A hose drum is cranked by hand through one of its side walls, and its hose enters through the same wall. Design that wall. Radii are from the drum's axis.

- Crank: a flat 3 mm plate centred at radius 151, opposite the hose's entry, tilted 25° to the drum's plane. Its three M6 screws sit 18 mm inward, and 12 mm outward at 29 mm either side. The hand pushes with 150 N, 70 mm out from the plate.
- Hose: 20 mm thick. It slants through at radius 109 over 32° of arc, then a clip holds it inside by an M6 screw at radius 135, 100° round. The hole gets a 2 mm rubber edge.
- Barrel: 172 mm outside, with six 10 mm tabs at radius 85.4. Three M6 ties at radius 72, in line with every second tab.
- Keyed bearing sleeve, 48 mm; its key is 3 mm wide and stands 2.5 mm out.
- Wound hose reaches radius 166.

Annual quantity 3,000, for outdoor use.

The crank plate's tilt suggests the form: a dished wall sloping at 25°, pressed from 1.2 mm drawing steel out to radius 185. The centre is flat, with a 5 mm step up to a land for the barrel. The rim is curled outward to hide its cut edge.

A flat plate can't sit properly on a cone; over its 58 mm screw spacing the surface departs from flat by about 1 mm. So three flat-topped pads are raised outward under the screws. Their hollow backs also take part of each screw head, which then stands no more than 3 mm into the hose space. Thin sheet around these pads carries the whole crank load, so I want it tested.

The hose slot is 30 mm wide, 26 inside its rubber edge, and curves with the drum. It starts at radius 94, outside the barrel's land. All holes, including the keyed centre hole, tie holes and tab slots, are cut after forming.

The model, in CadQuery:

```python
"""Outer flange."""

from math import atan2, cos, radians, sin, tan
import cadquery as cq

M6_HOLE = 6.6
FLANGE_T, FLANGE_R, FLAT_R, STEP, LAND_R, DISH = 1.2, 185, 80, 5, 92, 25
CURL_R, CURL = 3, 300  # the rim is curled away from the hose, with its cut edge inside
BARREL_D = 172
TABS = 6
TAB_W = 10
TAB_PLAY = 0.6
TAB_R = (BARREL_D - FLANGE_T) / 2
TIES = 3
TIE_R = 72
SLOT_R, SLOT_W, SLOT_ARC = 109, 30, 32
CLAMP_R = 135
CLAMP_ANGLE = 100
SLEEVE_D = 48
SLEEVE_KEY = (3, 2.5)
CRANK_R, CRANK_SCREWS, DIMPLE_H, DIMPLE_D = 151, ((-18, 0), (12, 29), (12, -29)), 3.5, 16


def turned(outline):
    """A round piece from its (radius, z) outline."""
    return cq.Workplane("XZ").polyline(outline).close().revolve(360, (0, 0), (0, 1))


def dish_z(r):
    """Height of the middle of a flange's land and cone."""
    return STEP + FLANGE_T / 2 + max(r - LAND_R, 0) * tan(radians(DISH))


FLANGE_LINE = [(0, FLANGE_T / 2), (FLAT_R, FLANGE_T / 2), (FLAT_R + 3, dish_z(0)), (LAND_R, dish_z(0))]  # flat, step and land


def flange_form():
    """A flange without holes."""
    root = FLANGE_R - FLANGE_T / 2 - CURL_R * (1 - sin(radians(DISH)))
    line = FLANGE_LINE + [(root, dish_z(root))]
    headings = [atan2(z1 - z0, r1 - r0) for (r0, z0), (r1, z1) in zip(line, line[1:])]
    headings.append(headings[-1] + radians(CURL))

    # centre, side and headings of each bend along the middle of the sheet
    bends = []
    for (r, z), a, b in zip(line[1:], headings, headings[1:]):
        side = 1 if b > a else -1
        back = 0 if (r, z) == line[-1] else CURL_R * tan(abs(b - a) / 2)
        centre = (r - back * cos(a) - side * CURL_R * sin(a), z - back * sin(a) + side * CURL_R * cos(a))
        bends.append((centre, side, a, b))

    def on_bend(centre, side, heading, offset):
        reach = offset - side * CURL_R
        return centre[0] - reach * sin(heading), centre[1] + reach * cos(heading)

    profile = cq.Workplane("XZ").moveTo(0, 0)
    for centre, side, a, b in bends:
        start, middle, end = [on_bend(centre, side, h, -FLANGE_T / 2) for h in (a, (a + b) / 2, b)]
        profile = profile.lineTo(*start).threePointArc(middle, end)
    for centre, side, a, b in reversed(bends):
        start, middle, end = [on_bend(centre, side, h, FLANGE_T / 2) for h in (b, (a + b) / 2, a)]
        profile = profile.lineTo(*start).threePointArc(middle, end)
    return profile.lineTo(0, FLANGE_T).close().revolve(360, (0, 0), (0, 1))


def cone_layer(below, above):
    """A layer that follows the flange outside the barrel, measured square to it from its middle."""
    ends, k = (BARREL_D / 2 + 1, LAND_R, FLANGE_R), 1 / cos(radians(DISH))
    return turned([(r, dish_z(r) + below * k) for r in ends] + [(r, dish_z(r) + above * k) for r in ends[::-1]])


def flange_holes():
    """The keyed centre hole, the tie holes and the tab slots."""
    base = cq.Workplane("XY", origin=(0, 0, -50))
    sleeve = base.circle(SLEEVE_D / 2 + 0.1).extrude(100)
    key = (
        base.center(SLEEVE_D / 2, 0)
        .rect(2 * SLEEVE_KEY[1] + 1, SLEEVE_KEY[0] + 0.4)
        .extrude(100)
        .edges("|Z")
        .fillet(0.6)
    )
    ties = base.polarArray(TIE_R, 0, 360, TIES).circle(M6_HOLE / 2).extrude(100)
    tabs = (
        base.polarArray(TAB_R, 0, 360, TABS)
        .rect(FLANGE_T + 2 * TAB_PLAY, TAB_W + 2 * TAB_PLAY)
        .extrude(100)
        .edges("|Z")
        .fillet(0.5)
    )
    return sleeve.union(key).union(ties).union(tabs)


def hose_slot():
    inner, outer = SLOT_R - SLOT_W / 2, SLOT_R + SLOT_W / 2
    c, s = cos(radians(SLOT_ARC / 2)), sin(radians(SLOT_ARC / 2))
    return (
        cq.Workplane("XY", origin=(0, 0, -50))
        .moveTo(outer * c, -outer * s)
        .threePointArc((outer, 0), (outer * c, outer * s))
        .threePointArc((SLOT_R * c - SLOT_W / 2 * s, SLOT_R * s + SLOT_W / 2 * c), (inner * c, inner * s))
        .threePointArc((inner, 0), (inner * c, -inner * s))
        .threePointArc((SLOT_R * c - SLOT_W / 2 * s, -SLOT_R * s - SLOT_W / 2 * c), (outer * c, -outer * s))
        .close()
        .extrude(100)
    )


CRANK_SEAT = cq.Plane(
    origin=(-CRANK_R, 0, dish_z(CRANK_R)),
    xDir=(-cos(radians(DISH)), 0, sin(radians(DISH))),
    normal=(sin(radians(DISH)), 0, cos(radians(DISH))),
)
CRANK_PLACES = [cq.Location(CRANK_SEAT) * cq.Location((u, v, DIMPLE_H)) for u, v in CRANK_SCREWS]
CLAMP_PLACE = (
    cq.Location((0, 0, 0), (0, 0, 1), CLAMP_ANGLE)
    * cq.Location((CLAMP_R, 0, dish_z(CLAMP_R)))
    * cq.Location((0, 0, 0), (0, 1, 0), -DISH)
    * cq.Location((0, 0, -FLANGE_T / 2))
)


def placed(piece, place):
    return cq.Workplane(obj=piece.val().moved(place))


def dimple(inset):
    top = DIMPLE_D / 2 + 1.5 - inset * tan(radians(17.5))
    boss = turned([(0, -inset), (top, -inset), (top + 6 / tan(radians(35)), -inset - 6), (0, -inset - 6)])
    return boss.faces(">Z").edges().fillet(4 - inset)


def dimpled(plain):
    form = plain
    for place in CRANK_PLACES:
        form = form.union(placed(dimple(0), place).intersect(cone_layer(0, 10)))
    for place in CRANK_PLACES:
        form = form.cut(placed(dimple(FLANGE_T), place))
    return form


flange = dimpled(flange_form()).cut(flange_holes()).cut(hose_slot())
screw_hole = cq.Workplane("XY", origin=(0, 0, -2 * FLANGE_T)).circle(M6_HOLE / 2).extrude(4 * FLANGE_T)
for place in CRANK_PLACES + [CLAMP_PLACE]:
    flange = flange.cut(placed(screw_hole, place))

result = flange
```
